- Keeps a hand crank from turning while its carriage is between the two ends of a 340 mm travel. At both ends the crank must turn freely.
- The crank's shaft carries a disc, 46 mm across, with two straight grooves 5 mm wide and 6.5 deep in its face, 13 mm either side of the axis. On either crank stop the grooves lie along the travel.
- Fixed sill beside the path: its flat face is 4 mm in front of the disc's face. It spans 11 to 51 mm above the crank axis and has an 8 mm T-groove at 31 mm.
- The operator may push 25 N on the crank's 143 mm arm at the wrong moment.
- Dry, clean-room use; no loose particles.
- One per tool, 20 a year.

What the disc needs is a straight lip in its upper groove, fixed to the sill. A stock aluminium angle, 31.75 x 9.525 x 3.175 mm, has both: the short leg is the lip and the long leg lies on the sill. It only needs sawing and three 6.6 mm holes, 130 mm apart, for M6 screws into the T-groove.

The lip reaches 5.5 mm into the groove and stays 1 mm off its floor, with 0.9 mm free on either side, so it doesn't rub in normal travel.

The length is 297 mm. At each end of the travel the lip then stops 21.5 mm short of the crank axis, and its corner clears the turning disc by 1.3 mm.

A wrong push is worst at the lip's end: 25 N x 143 / 20 mm is about 180 N. Spread over 10 mm of lip, that bends it with about 40 MPa.

The part in FreeCAD (millimetres):

```python
"""Gate rail.

The origin lies on the sill's face, at the lip's underside and mid-length: x points to the disc, y up, z along the travel.
The heights that end in _Z are taken from the table under the tool; the crank axis lies at CRANK_Z.
"""

import FreeCAD as App
import Part
from FreeCAD import Vector

X = Vector(1, 0, 0)
CLEARANCE_DRILL = {2.5: 2.9, 3: 3.4, 4: 4.5, 5: 5.5, 6: 6.6, 8: 9}
CELL = 40
HALF_CELL = CELL / 2
FOOT_H = 5
BASE_Z = FOOT_H
DECK_Z = BASE_Z + 2 * CELL
HIGH_GROOVE_Z = DECK_Z - HALF_CELL
CRANK_Z = 34
GATE_RISE = 13
GATE_RAIL_H, GATE_RAIL_W, GATE_RAIL_T = 31.75, 9.525, 3.175  # stock angle
GATE_RAIL_L, GATE_SCREW_STEPS = 297, (-130, 0, 130)

GATE_RAIL_Z = CRANK_Z + GATE_RISE - GATE_RAIL_T / 2
GATE_SCREW_D = 6


def clearance_holes():
    """Holes through the long leg, in line with the sill's T-groove."""
    y = HIGH_GROOVE_Z - GATE_RAIL_Z
    radius = CLEARANCE_DRILL[GATE_SCREW_D] / 2
    return [Part.makeCylinder(radius, GATE_RAIL_T, Vector(0, y, step), X) for step in GATE_SCREW_STEPS]


bottom = -GATE_RAIL_L / 2
profile = Part.makePolygon([
    Vector(0, 0, bottom),
    Vector(GATE_RAIL_W, 0, bottom),
    Vector(GATE_RAIL_W, GATE_RAIL_T, bottom),
    Vector(GATE_RAIL_T, GATE_RAIL_T, bottom),
    Vector(GATE_RAIL_T, GATE_RAIL_H, bottom),
    Vector(0, GATE_RAIL_H, bottom),
    Vector(0, 0, bottom),
])
rail = Part.Face(profile).extrude(Vector(0, 0, GATE_RAIL_L))
rail = rail.cut(clearance_holes())

result = rail
Part.show(result)
```
